This part carries the mass filter and ion source of a gas analyser, in line with the detector behind them.

Lengths run from the detector housing's 30 mm shoulder toward the source.

- Housing: a 26.8 mm spigot, 7.9 mm long, with M2 threads at 90 and 270°, 4 mm from the shoulder.
- Filter: two ceramic rings, 26.8 mm across and 6 mm thick, centred at 25.4 and 77.4 mm. Locate the farther one endways and clamp both sideways without play. The four 20 g steel rods end at 91.4 mm.
- Rod screws at 0, 90, 180 and 270° on each ring reach up to 12.8 mm off axis and carry 394 V. Keep 1 mm from them.
- Source: a 30 mm disc, welded to this part, its rear face 1.5 mm beyond the rods.
- Leads reach 12.3 mm off axis.
- Gas must flow freely to and from the rods.
- The vacuum pipe around it has a 34.9 mm bore.
- Bakes at 200 °C.
- 1,000 a year.

One bored tube lines up housing, filter and source. It is 304L, turned to 30 mm outside and 92.9 mm long, with the windows milled afterwards. The rods are steel too, so the gap at their ends hardly changes in the bake.

The bore is 26.9 mm, a 0.05 mm fit per side on spigot and rings. At 80.4 mm it steps down to 26 mm. The farther ring stops on this shoulder, which sets the rods 1.5 mm from the source disc.

M2 holes at 45 and 135° at each ring take set screws, which press the ring against the opposite wall and remove the play. The wall of 1.55 mm gives them nearly four turns of thread.

Eight windows, 8 mm wide and 32 mm long, let gas through. They also lie over the rod screws: a plain wall would be only 13.45 - 12.8 = 0.65 mm from the live heads. Solid strips between the windows carry the set screws.

The model, in OpenSCAD:

```openscad
/* Support tube. z runs toward the source; the detector housing's shoulder lies at z = 5.5. */

$fn = 96;

SENSOR_L = 117;
SUPPORT_D = 30;
SUPPORT_BORE = 26.9;
SUPPORT_THROAT = 26;
SUPPORT_Z = 5.5;
SUPPORT_SCREW_Z = 9.5;
WINDOW_W = 8;
WINDOW_L = 32;
WINDOW_PITCH = 37;
STACK_R = 10;
STACK_HOLE = 2.2;
SPACER_H = 1.5;
ELECTRODE_T = 0.8;
APERTURE_T = 2;
CAGE_H = 12;
ROD_L = 80;
ROD_GAP = 1.5;
RING_T = 6;
RING_PITCH = 52;
SET_SCREWS = [45, 135];
SUPPORT_SCREWS = [90, 270];
CAGE_Z = SENSOR_L - CAGE_H;
ANODE_Z = CAGE_Z - ELECTRODE_T;
FOCUS_Z = ANODE_Z - SPACER_H - ELECTRODE_T;
SOURCE_Z = FOCUS_Z - SPACER_H - APERTURE_T;
ROD_Z = SOURCE_Z - ROD_GAP - ROD_L / 2;
RING_ZS = [ROD_Z - RING_PITCH / 2, ROD_Z + RING_PITCH / 2];
eps = 0.01;

// Places on a circle, pointing outward.
module radial(r, angles, z = 0) {
    for (a = angles)
        rotate([0, 0, a])
            translate([r, 0, z])
                rotate([0, 90, 0])
                    children();
}

module shaft(d, z0, z1) {
    translate([0, 0, z0])
        cylinder(d = d, h = z1 - z0);
}

module slot(l, w) {
    hull()
        for (y = [-1, 1] * (l - w) / 2)
            translate([0, y])
                circle(d = w);
}

difference() {
    shaft(SUPPORT_D, SUPPORT_Z, SOURCE_Z);
    shaft(SUPPORT_THROAT, SUPPORT_Z - eps, SOURCE_Z + eps);
    shaft(SUPPORT_BORE, SUPPORT_Z - eps, RING_ZS[1] + RING_T / 2);  // its shoulder sets the gaps at the rods' ends

    for (side = [0, 90], z = [-1, 1] * WINDOW_PITCH / 2)
        translate([0, 0, ROD_Z + z])
            rotate([90, 0, side])
                linear_extrude(2 * SUPPORT_D, center = true)
                    slot(WINDOW_L, WINDOW_W);

    radial(0, SUPPORT_SCREWS, SUPPORT_SCREW_Z)
        shaft(STACK_HOLE, STACK_R, SUPPORT_D);
    for (z = RING_ZS)
        radial(0, SET_SCREWS, z)
            shaft(2, STACK_R, SUPPORT_D);
}
```
